A line camera hangs on the front of an upright wall and looks down at the edge of a 300 mm wafer. Design the enclosure that keeps stray light and touch away from it.

Datum: the wall's front face, its middle, and the wafer's underside.
- The wall is 160 wide, 4 thick and ends 116 up. It has 3.4 mm holes 72 to each side, 66 up, with M3 threads 10 deep directly behind.
- Camera and cables reach 27 forward, 47 sideways and from 39 to 100 up.
- The optical axis stands 14 in front of the wall. The light is 11 across where it enters, through a bonded glass window 18 across and 1 thick.
- The wafer is 0.8 thick and passes underneath. Leave at least 12 free above it.
- It must come off forward, with the camera left in place.
- Clean-room air; no shedding, no sharp edges.
- At most 0.6 kg. We build 300 a year.

A box open only toward the wall covers the camera and pulls off forward. It is milled from one block of aluminium 6061-T6 and anodised: there is no seam to leak light, and no tooling to pay off at 300 a year. It holds about 175 cm³, which is 0.47 kg; steel would weigh 1.4 kg.

- **Outside.** It is 33 deep, 160 wide and 100 high. Its underside is 14.7 above the wafer. The outer edges are rounded to R2, except where they lie on the wall.
- **Room.** The cavity is 29 deep, so the 4 mm front stays 2 clear of the camera. Its R8 corners admit a cutter of up to 16 mm.
- **Sides.** They are 14 thick, because the two screws run through them. Counterbores 13 deep let M3 x 30 screws reach 6 into the threads behind the wall.
- **Window.** The glass lies flush in a recess in the 4 mm floor. The 13 mm eye above it clears the light and leaves a ledge 2.5 wide for the bond.

The front also has two small blind holes, 2 deep.

The part in CadQuery (millimetres):

```python
"""Hood. Origin: the middle of the lower edge on the wall."""

import math
import cadquery as cq

clear_d = {3: 3.4, 4: 4.5, 5: 5.5}
cbore_d = {3: 6.5, 4: 8, 5: 9.5}
drill_point = 118
deck_end = 163.5
tower_w = 160
wall_gap = 0.5
wall_x = deck_end + wall_gap
post_y = 72
optic_x = 150
window_d = 18
window_t = 1
bond = 0.1
hood_x, hood_z, hood_h, hood_r, hood_screw_z = 131, 59.5, 100, 2, 110
hood_l = wall_x - hood_x
hood_pits = [(-31, 156, 2.5), (-25, 150.5, 1.5)]  # y, z and diameter of the small holes in its front
hood_pit_h = 2
hood_t, hood_room_w, hood_room_r, hood_cbore_h, hood_eye_d = 4, 132, 8, 13, 13

hood_holes = [(y, hood_screw_z) for y in (-post_y, post_y)]

room = (
    cq.Workplane("YZ", origin=(0, 0, hood_h / 2))
    .rect(hood_room_w, hood_h - 2 * hood_t)
    .extrude(hood_t - hood_l)
    .edges("|X")
    .fillet(hood_room_r)
)

hood = (
    cq.Workplane("XY")
    .box(hood_l, tower_w, hood_h, centered=(False, True, False))
    .translate((-hood_l, 0, 0))
    .edges("<X or |X")
    .fillet(hood_r)
    .cut(room)
)

# local x points up and local y along the global y
front = cq.Workplane("ZY", origin=(-hood_l, 0, -hood_z))
hood = (
    hood.copyWorkplane(front)
    .pushPoints([(z, y) for y, z in hood_holes])
    .cboreHole(clear_d[3], cbore_d[3], hood_cbore_h)
)

for y, z, d in hood_pits:
    point = cq.Solid.makeCone(
        d / 2,
        0,
        d / 2 / math.tan(math.radians(drill_point / 2)),
        pnt=cq.Vector(hood_pit_h - hood_l, y, z - hood_z),
        dir=cq.Vector(1, 0, 0),
    )
    hood = (
        hood.copyWorkplane(front)
        .pushPoints([(z, y)])
        .hole(d, hood_pit_h)
        .cut(cq.Workplane(obj=point))
    )

underneath = cq.Workplane("YX", origin=(optic_x - wall_x, 0, 0))
hood = (
    hood.copyWorkplane(underneath)
    .pushPoints([(0, 0)])
    .cboreHole(hood_eye_d, window_d + bond, window_t, depth=hood_t)
)

result = hood
```
